- Lower half of the shell round a 5.8 GHz video antenna on a racing drone.
- Datum: top of the stem's ferrule, z = 0 on the stem's axis.
- Below: the ferrule, 5.8 mm across, on which this part rests. The 3.6 mm stem passes up through it, and the two are glued.
- Inside: a drum-shaped element 10.6 mm across that begins at z = 2.6.
- Above: a cap, 16.4 mm outside with a 13.6 mm bore, whose flat edge meets this part at z = 3. The two must centre on each other and be glued.
- The shell should disturb the signal little.
- It is often the first thing to touch the ground in an upside-down landing.
- 2,000 a year.

The shell must pass radio and take knocks, which rules out metal and brittle plastics. I mould it in polycarbonate.

The floor is 1.4 mm thick. The wavelength at 5.8 GHz is 52 mm in air and about 31 mm in this plastic, so the floor is under a twentieth of it. A 3.8 mm hole passes the stem with room for glue, and the floor rests on the ferrule around it.

A lip rises 1.2 mm above the joint and enters the cap with 0.1 mm all round. It centres the cap and gives the glue a wall to hold as well as the flat edge. Inside the lip the element keeps more than 0.3 mm of clearance.

The outside matches the cap at 16.4 mm, with a 2 mm radius at the bottom against snagging, and 1° of draft. Behind the lip the wall is about 2.5 mm thick, so a slight sink mark may show there.

The model, in CadQuery:

```python
"""Antenna dish. The lower half of the radome, on the ferrule; its lip centres the cap."""

from math import radians, tan
import cadquery as cq

DRAFT = 1
DOME_D = 16.4
DISH_H = 3
DOME_R = 2
DOME_WALL, DOME_LIP_T, DOME_LIP_H, DOME_PLAY, STEM_HOLE = 1.4, 1, 1.2, 0.1, 3.8

DOME_LEAN = tan(radians(DRAFT))
DOME_IN_R = DOME_D / 2 - DOME_WALL

lip_r, top = DOME_IN_R - DOME_PLAY, DISH_H + DOME_LIP_H
outermost = cq.selectors.RadiusNthSelector(-1)
dish = (
    cq.Workplane("XZ")
    .polyline([
        (STEM_HOLE / 2, 0),
        (DOME_D / 2 - DISH_H * DOME_LEAN, 0),
        (DOME_D / 2, DISH_H),
        (lip_r, DISH_H),
        (lip_r - DOME_LIP_H * DOME_LEAN, top),
        (lip_r - DOME_LIP_T, top),
        (lip_r - DOME_LIP_T - top * DOME_LEAN, DOME_WALL),
        (STEM_HOLE / 2, DOME_WALL),
    ])
    .close()
    .revolve(360, (0, 0, 0), (0, 1, 0))
    .faces("<Z").edges(outermost).fillet(DOME_R)
    .faces(cq.selectors.NearestToPointSelector((0, 0, DOME_WALL)))
    .edges(outermost).fillet(DOME_R - DOME_WALL)
)

result = dish
```
